A drone's rotor holds its two folding blades on upright 6 mm posts, 22 mm to either side of the axis, and needs a tie across the top that keeps the blades on and steadies the posts. The posts end level, each with an M3 thread; a spring washer under the tie pushes up with 60 N at each post, and at full speed each post's top pulls outward with about 350 N. The tie spins at up to 4700 rpm in salt air, so it must be balanced. Make 240 a year.

The posts end level and the load lies in the plane between them, so a flat bar does the job. It is laser-cut from 2.5 mm 6061-T6, black anodised against salt, and needs no machining afterwards.

Two 3.4 mm holes, 44 mm apart, take the M3 screws, which clamp the bar hard on the posts. The ends are rounded to 6.5 mm radius round the holes, and the middle swells to 11 mm radius. A 12 mm hole goes through the centre.

The narrowest sections, beside the screw holes and beside the centre hole, both keep about 25 mm². With 350 N that is 14 MPa, far below the yield of 6061-T6. The bar is the same on both sides of the axis, so it adds no imbalance and can't be fitted the wrong way round.

The model, in build123d:

```python
"""Top bar."""

from math import acos, cos, degrees, radians, sin
from build123d import *

SHAFT_HEAD_D = 12
ADAPTER_R = 11
ADAPTER_END_R = 6.5
POST_Y = 22
TOP_BAR_T = 2.5
CLEAR = {2: 2.4, 2.2: 2.5, 2.5: 2.9, 2.9: 3.3, 3: 3.4, 4: 4.5}
CUT = Mode.SUBTRACT


def turn(point, angle):
    """A point of a plane, turned about the origin."""
    c, s = cos(radians(angle)), sin(radians(angle))
    return (point[0] * c - point[1] * s, point[0] * s + point[1] * c, *point[2:])


def sketch(corners, plane=Plane.XY):
    """A closed outline; a third number rounds that corner."""
    with BuildSketch(plane) as s:
        area = sum(a[0] * b[1] - a[1] * b[0] for a, b in zip(corners, corners[1:] + corners[:1]))
        Polygon(*[c[:2] for c in (corners if area > 0 else corners[::-1])], align=None)
        for c in corners:
            if len(c) > 2:
                fillet(s.vertices().sort_by_distance((c[0], c[1], 0))[0], c[2])
    return s.sketch


def both(half):
    return (-half, half)


def pear(head_r, tail_r, reach):
    """Two circles, at the origin and at x = reach, and their tangents."""
    lean = degrees(acos((head_r - tail_r) / reach))
    head, tail = turn((head_r, 0), lean), turn((tail_r, 0), lean)
    with BuildSketch() as s:
        Circle(head_r)
        with Locations((reach, 0)):
            Circle(tail_r)
        add(sketch([(head[0], -head[1]), (reach + tail[0], -tail[1]), (reach + tail[0], tail[1]), head]))
    return s.sketch


def adapter_outline():
    with BuildSketch() as s:
        with PolarLocations(0, 2, start_angle=90):
            add(pear(ADAPTER_R, ADAPTER_END_R, POST_Y))
    return s.sketch


with BuildPart() as p:
    with BuildSketch():
        add(adapter_outline())
        Circle(SHAFT_HEAD_D / 2, mode=CUT)
        with Locations(*[(0, y) for y in both(POST_Y)]):
            Circle(CLEAR[3] / 2, mode=CUT)
    extrude(amount=TOP_BAR_T)

result = p.part
```
